Design the first reduction element for a toy-sized drive motor in a floor robot, turning a wheel at 30:1.

- Motor shaft: 2 mm, knurled, 8,000 rpm. Torque is 1.1 mN m rated and 4 mN m stalled.
- Wheel: 30 straight teeth, module 0.5, thinned by 0.06 mm for backlash, 20 degree pressure angle, 4 mm wide, PA6. Its axis crosses at right angles, 10 mm from the motor's axis.
- Datum along the motor's axis: 0 at the wheel's axis. The motor's front boss ends at -7.4 and its shaft at +0.5.
- Push along the axis: up to 7 N at stall.
- It runs greased in a closed case and must not work loose on the shaft.
- Quantity: 200,000 a year.

A 30:1 ratio on 30 teeth means a single start. The wheel's pitch radius is 7.5 mm, which leaves 2.5 mm for the worm, so its pitch diameter is 5 mm and its outside 6 mm. The lead is 1.57 mm and the lead angle 5.7 degrees. The thread is right-handed. It leans across the wheel's straight teeth, which takes up to 0.04 mm of the 0.06 mm of play at each flank; half of that play comes from the wheel's thinned teeth.

The wheel's tips, at 8 mm radius, cross the worm's outside within ±3.9 mm. The thread therefore ends at +4. Towards the motor it runs on to -7, only to lengthen the grip on the shaft: 7.5 mm of shaft sits in a 1.94 mm bore, a 0.06 mm interference. About 0.9 mm of wall remains under the thread, and 0.8 mm at the small flats where the mould parts. Beyond the shaft's end the bore narrows to 1.6 mm.

Acetal runs well against PA6 with grease. The piece is injection moulded, split along its axis so that it need not be unscrewed, with a pin on a slide for the bore. On a plain thread, the lean undercuts the flanks beside the parting line by up to 0.04 mm, and the mould would scuff them as it opens. Each groove therefore runs on straight along the pull there, from 0.12 mm below the root. This thins the flanks by up to 0.05 mm, and each half pulls straight off. The straight faces are under 1.4 mm long, short enough in acetal to do without draft. Twice a turn the wheel's teeth can drop back into this relief by up to 0.04 mm, a slight ripple that leaves the ratio as it is.

CAD program (build123d, mm):

```python
"""Worm. Single start, right-handed, along z from the motor's end"""

import math
from build123d import *

RIB_DRAFT = 0.6  # degrees
PRESS = 0.06
LEAD_IN = 0.3
PIN_D = 2
MODULE = 0.5
BACKLASH = 0.06
WORM_PITCH_D, WORM_FROM, WORM_TO = 5, -7, 4
UP = (Align.CENTER, Align.CENTER, Align.MIN)


def slope(degrees):
    return math.tan(math.radians(degrees))


def outline(*corners):
    """A flat sketch through corners (u, v), or (u, v, radius) where it is rounded."""
    with BuildSketch() as sketch:
        turn = sum(a[0] * b[1] - b[0] * a[1] for a, b in zip(corners, corners[1:] + corners[:1]))
        Polygon(*[c[:2] for c in (corners if turn > 0 else corners[::-1])], align=None)
        for u, v, radius in (c for c in corners if len(c) == 3):
            fillet(sketch.vertices().sort_by_distance((u, v, 0))[0], radius)
    return sketch.sketch


def section(*corners):
    """Half of a round piece's section, through corners (r, z)."""
    return Plane.XZ * outline(*corners)


def tapered_bore(d, z0, z1):
    """A hole of diameter d at height z0, narrowing toward z1 by its draft."""
    end = d / 2 - abs(z1 - z0) * slope(RIB_DRAFT)
    revolve(section((0, z0), (d / 2, z0), (end, z1), (0, z1)), Axis.Z, mode=Mode.SUBTRACT)


def bore(d, z0, z1):
    """A parallel hole from its mouth at z0, which has a lead-in, to z1."""
    way, r = math.copysign(1, z1 - z0), d / 2
    revolve(section((0, z0), (r + LEAD_IN, z0), (r, z0 + way * LEAD_IN), (r, z1), (0, z1)), Axis.Z, mode=Mode.SUBTRACT)


lead, length, pitch_r = math.pi * MODULE, WORM_TO - WORM_FROM, WORM_PITCH_D / 2
groove = lambda r: lead / 4 + BACKLASH / 2 + (r - pitch_r) * slope(20)
root, over = pitch_r - 1.25 * MODULE, pitch_r + 1.2 * MODULE
flat = root - 0.12  # low enough to take in the undercut at the root
first = -WORM_FROM - 5.5 * lead
with BuildPart() as turn:
    sweep(section((root, -groove(root)), (over, -groove(over)), (over, groove(over)), (root, groove(root))), Edge.make_helix(lead, lead, pitch_r), is_frenet=True)
# The mould parts at the y axis and opens along x; there each groove runs on straight, so that the halves pull off
with BuildPart() as relief:
    for way in (-1, 1):
        middle = lead * (2 - way) / 4
        extrude(Plane.YZ * outline((way * flat, middle - groove(flat)), (way * over, middle - groove(over)), (way * over, middle + groove(over)), (way * flat, middle + groove(flat))), over, both=True)
with BuildPart() as worm:
    Cylinder(pitch_r + MODULE, length, align=UP, rotation=(0, 0, 40))
    for k in range(math.ceil((length - first) / lead) + 1):
        with Locations((0, 0, first + k * lead)):
            add(turn.part, mode=Mode.SUBTRACT)
            add(relief.part, mode=Mode.SUBTRACT)
    bore(PIN_D - PRESS, 0, length - 3.2)
    tapered_bore(PIN_D - 0.4, length - 3.2, length)

result = worm.part
```
